From a coil in a side bay, RF current has to reach an output rod at the middle of the unit. Positions are (x, y) in mm from the rod's axis; all seats lie in one plane.

- The rod's 22 mm foot has two M4 threads at (0, ±6.5).
- The coil is bolted at (241, 45.5), where one M4 screw passes through to a ceramic support.
- Insulating blocks with an M4 thread each stand at (194, 42.5), (151, 12.5) and (112.5, 2).
- It carries 39 A rms at 13.56 MHz and 1.1 kV peak.
- An earthed roof lies 15 mm below the seats, an earthed partition at x -24.5, and an earthed end wall at x 268. The partition's foot, 2 mm thick, lies on the roof as far as x -8. Keep 8 mm of air to each.
- Loss below 10 W, as little air passes.
- One per product, 300 a year.

All the seats are in one plane, so the strap stays flat and needs no bends. It is cut by laser from 1.5 mm copper and silvered.

Its outline follows the five support points, 25 mm wide at the ends and 40 mm between them. The path turns on 37.5 mm radii, the ends are half-round and the inside corners where it widens have 5 mm radii, because sharp corners would concentrate both field and current.

A 25 x 1.5 mm section has 53 mm of perimeter. With a skin of 18 µm, 252 mm of path has about 4.6 milliohm, so 39 A would lose about 7 W if it spread evenly. On so flat a section it crowds to the edges, which raises the loss about 1.7 times, to 12 W. At 25 mm throughout that is 2 W over the limit, so the strap is 40 mm wide from 20 mm past the rod's axis to 20 mm short of the coil's screw. Those 212 mm have 83 mm of perimeter, so the whole path has about 3.2 milliohm and would lose about 5 W if the current spread evenly. Crowding raises that about 1.8 times, to about 9 W. The real loss should be measured against the 10 W limit.

The ends stay 25 mm wide to suit the gaps: 12 mm to the partition and 14.5 mm to the end wall. The thin strap leaves 13.5 mm above the roof and 11.5 mm above the partition's foot. Every hole is 4.5 mm, so the M4 screws draw the strap against its seats without pulling the ceramic support sideways.

The part in FreeCAD (millimetres):

```python
"""Centre output strap. z = 0 is the middle of its thickness; the seats are at z = 0.75."""

import math

import FreeCAD as App
import Part
from FreeCAD import Vector

CLEAR = {2: 2.4, 2.5: 2.9, 3: 3.4, 4: 4.5, 5: 5.5, 6: 6.6}
POST_XS = (0, -51)
ROD_PITCH = 13
TUNE_Y = -77
STRAP = 1.5
STRAP_WIDTH = 25
MIDDLE_WIDTH = 40  # keeps the loss below 10 W
MIDDLE_INSET = 20  # from the rod's axis and from the coil's screw
BLEND = 5
BLOCKS = [(194, 42.5, 25), (151, 12.5, 45), (112.5, 2, 0)]  # x, y, angle
COIL_TURNS = 7
COIL_PITCH = 17.5
COIL_X, COIL_REACH = 213.5, 27.5
COIL_ENDS = [(COIL_X - COIL_REACH, TUNE_Y), (COIL_X + COIL_REACH, TUNE_Y + COIL_TURNS * COIL_PITCH)]
ROD_HOLES = [(0, ROD_PITCH / 2), (0, -ROD_PITCH / 2)]


def disc(diameter, bottom, top, at=((0, 0),)):
    return [Part.makeCylinder(diameter / 2, top - bottom, Vector(x, y, bottom)) for x, y in at]


def bore(shape, diameter, bottom, top, at=((0, 0),)):
    return shape.cut(disc(diameter, bottom, top, at))


def strap_outline(*stations, width=STRAP_WIDTH, inset=0):
    radius = 1.5 * STRAP_WIDTH
    points = [Vector(x, y, 0) for x, y in stations]
    points[0] += (points[1] - points[0]).normalize() * inset
    points[-1] += (points[-2] - points[-1]).normalize() * inset
    edges = []
    start = points[0]
    for before, corner, after in zip(points, points[1:], points[2:]):
        u = (before - corner).normalize()
        v = (after - corner).normalize()
        half = u.getAngle(v) / 2
        reach = radius / math.tan(half)
        arc_start = corner + u * reach
        arc_end = corner + v * reach
        arc_mid = corner + (u + v).normalize() * (radius / math.sin(half) - radius)
        edges.append(Part.LineSegment(start, arc_start).toShape())
        edges.append(Part.Arc(arc_start, arc_mid, arc_end).toShape())
        start = arc_end
    edges.append(Part.LineSegment(start, points[-1]).toShape())
    return Part.Face(Part.Wire(edges).makeOffset2D(width / 2))


post_x = POST_XS[0]

stations = [COIL_ENDS[1], *[(x, y) for x, y, _ in BLOCKS]]
path = [*stations, (abs(post_x), 0)]
outlines = [strap_outline(*path), strap_outline(*path, width=MIDDLE_WIDTH, inset=MIDDLE_INSET)]
narrow, middle = [outline.translated(Vector(0, 0, -STRAP / 2)).extrude(Vector(0, 0, STRAP)) for outline in outlines]
strap = narrow.fuse(middle).removeSplitter()

# The inside corners are the upright edges just beyond the half-round ends.
corners = [edge for edge in strap.Edges for x, y in (path[0], path[-1])
           if abs(edge.CenterOfMass.z) < 0.01
           and STRAP_WIDTH / 2 + 0.1 < (edge.CenterOfMass - Vector(x, y, 0)).Length < MIDDLE_INSET]
strap = strap.makeFillet(BLEND, corners)
strap = bore(strap, CLEAR[4], -STRAP, STRAP, stations + [(abs(post_x), y) for _, y in ROD_HOLES])

result = strap
Part.show(result)
```
